This is the fixed part of an open drone motor: it holds the stator and both shaft bearings in line. Heights count from its underside, which four M4 screws on a 25 mm circle pull onto a seat. The bearings are 6 x 13 x 5 mm; the shaft's collar rests on the upper one at 23 mm, and a washer at the shaft's end pulls up on the lower one at 2.8 mm with 70 N. The stator has a 17 mm bore and must stand from 8.5 to 25.5 mm, with coils 2 mm beyond each end, and turns against the base with 1.27 N m. Around it spins a ring of 39 mm bore, down to 7.5 mm. Three leads leave downward at 12 mm radius, and air should pass. We need 2,000 a year.

The bearings must share one axis with the stator, so this is a lathe part: a flange with a tube, turned from 7075-T6 bar and then milled.

Bearing seats 12.986 mm in diameter grip the outer rings lightly. Between them an 11.6 mm bore leaves shoulders at 7.8 and 18 mm. Lift pulls the lower bearing up against its shoulder, so neither glue nor press fit carries the 70 N. The bearings' middles stand 15.2 mm apart.

The tube is 16.94 mm outside, which leaves 0.03 all round for the stator's adhesive. A step 18.4 mm in diameter sets the stator at 8.5 mm and so holds its coils 1 mm above the flange.

That flange is 32 mm across, well inside the spinning ring, and 5.5 thick for the M4 threads. Four curved openings at 12 mm radius let air in, and the leads leave through one of them.

CAD program (OpenSCAD, mm):

```openscad
// Motor base.

$fn = 96;
eps = 0.01;

MOTOR_PCD = 25;  // four M4 and four vents
KIDNEY_R = 12;
KIDNEY_W = 5.6;
KIDNEY_ARC = 30;
BASE_D = 32;
BASE_T = 5.5;
TUBE_D = 17;
TUBE_TOP = 23;
TUBE_STEP_D = 18.4;
TUBE_BORE = 11.6;
BEARING_D = 13;
BEARING_W = 5;
LOWER_BEARING_Z = 2.8;
BEARING_GRIP = 0.014;
STATOR_Z = 8.5;
GLUE = 0.03;
c = 0.3;

function polar(r, a) = [r * cos(a), r * sin(a)];

// One vent; its inner wall runs just under the skin of the tube.
module kidney() {
    step = 360 / $fn;
    half = KIDNEY_ARC / 2;
    polygon(concat(
        [for (a = [-half : step : half]) polar(KIDNEY_R + KIDNEY_W / 2, a)],
        [for (a = [-half : step : half]) polar(KIDNEY_R - KIDNEY_W / 2 - eps, -a)]
    ));
    for (a = [-half, half])
        rotate(a) translate([KIDNEY_R, 0]) circle(d = KIDNEY_W);
}

// The vents of the base; the leads leave through one of them.
module kidneys(count = 4) {
    for (k = [0 : count - 1])
        rotate(360 * k / count) kidney();
}

module flange() {
    difference() {
        rotate_extrude()
            polygon([
                [TUBE_D / 2, 0], [BASE_D / 2, 0],
                [BASE_D / 2, BASE_T - c], [BASE_D / 2 - c, BASE_T],
                [TUBE_D / 2, BASE_T]
            ]);
        translate([0, 0, -eps])
            linear_extrude(BASE_T + 2 * eps) kidneys();
        for (k = [0 : 3])  // tapped M4
            rotate(45 + 90 * k)
                translate([MOTOR_PCD / 2, 0, -eps])
                    cylinder(d = 4, h = BASE_T + 2 * eps);
    }
}

module tube() {
    seat = (BEARING_D - BEARING_GRIP) / 2;
    lower = LOWER_BEARING_Z + BEARING_W;
    upper = TUBE_TOP - BEARING_W;
    rotate_extrude()
        polygon([
            [seat + c, 0], [TUBE_STEP_D / 2, 0],
            [TUBE_STEP_D / 2, STATOR_Z], [TUBE_D / 2 - GLUE, STATOR_Z],
            [TUBE_D / 2 - GLUE, TUBE_TOP - c], [TUBE_D / 2 - GLUE - c, TUBE_TOP],
            [seat + c, TUBE_TOP], [seat, TUBE_TOP - c],
            [seat, upper], [TUBE_BORE / 2, upper],
            [TUBE_BORE / 2, lower], [seat, lower], [seat, c]
        ]);
}

union() {
    flange();
    tube();
}
```
